We need the cap for a track wheel: it joins the outer rim to the hub and is the face that children see, so it should look like a bolted wheel.

Depths in mm run inward from the wheel's outer face. The ABS hub is 17.4 across and ends at depth 5.4; its 14.4 bore narrows to 14.2 near depth 10.7. A bearing starts at depth 11, and nothing may touch it. The axle screw's head, 7 across, sits from 7 to 11 and must be reached with a key from outside.

The rim is an ABS ring with a 41.2 bore and a seat facing outward at depth 3.4, open inside 38 mm. Track horns pass behind at depth 5.1, no nearer the axis than 19 mm.

The rim brings about 4 N radially. The cap stays on for the wheel's life. Yearly need: 8,000.

ABS suits because hub and rim are ABS too, and solvent glue joins all three for good. It is moulded.

A 14.2 mm spigot centres the cap in the hub, and a 19 mm shoulder at depth 5.4 sets how far it goes in. The edge is 41 mm across and 2.6 mm thick, and rests on the rim's seat. Between them the disc is dished, about 2 mm thick, and its back stays ahead of the horns.

The spigot stops at depth 10.2, so 0.8 mm is left to the bearing. That end is hidden and touches nothing, which makes it the place for the gates: their marks spoil neither the face nor a glued seat.

The bore is 11 mm, narrowing to 10.7, so the axle screw's head has about 1.8 mm all round and a key goes straight in. Six raised heads, 2 mm across, give the bolted look and sit below the wheel's outer face.

The model, in build123d:

```python
"""Idler disc."""

from build123d import *

UP = (Align.CENTER, Align.CENTER, Align.MIN)
MOULD_PLAY = 0.2
HUB_BORE = 11
TYRE_SEAT = 3.4
DISC_R = 20.5
DISC_SUNK = 3.2
DISC_BOSS_R = 9.5
DISC_BOLT_R = 8
DISC_BOLTS = 6
BEARING_SUNK = 11
SPIGOT_D = 14.4
GATE_ROOM = 0.8  # from the end of the disc's spigot to the bearing, for gate marks up to 0.5 high

bore, back, spigot, end = HUB_BORE / 2, DISC_SUNK + 2.2, (SPIGOT_D - MOULD_PLAY) / 2, GATE_ROOM - BEARING_SUNK
with BuildPart() as disc:
    with BuildSketch(Plane.XZ):
        with BuildLine():
            ThreePointArc((DISC_R, -0.8), (15, -2.7), (DISC_BOSS_R, -DISC_SUNK - 0.4))
            Polyline((DISC_BOSS_R, -DISC_SUNK - 0.4), (DISC_BOSS_R - 0.2, -DISC_SUNK), (bore, -DISC_SUNK), (bore - 0.15, end),
                     (spigot - 0.45, end), (spigot - 0.1, end + 0.4), (spigot, -back), (DISC_BOSS_R, -back))
            ThreePointArc((DISC_BOSS_R, -back), (14.5, -4.7), (DISC_R - 2, -TYRE_SEAT))
            Polyline((DISC_R - 2, -TYRE_SEAT), (DISC_R, -TYRE_SEAT), (DISC_R, -0.8))
        make_face()
    revolve(axis=Axis.Z)
    with Locations((0, 0, -DISC_SUNK)), PolarLocations(DISC_BOLT_R, DISC_BOLTS):
        Cylinder(1, 1, align=UP)
    fillet([e for e in disc.edges().filter_by(GeomType.CIRCLE) if e.radius < 1.1 and e.arc_center.Z > 0.5 - DISC_SUNK], 0.5)

result = disc.part
```
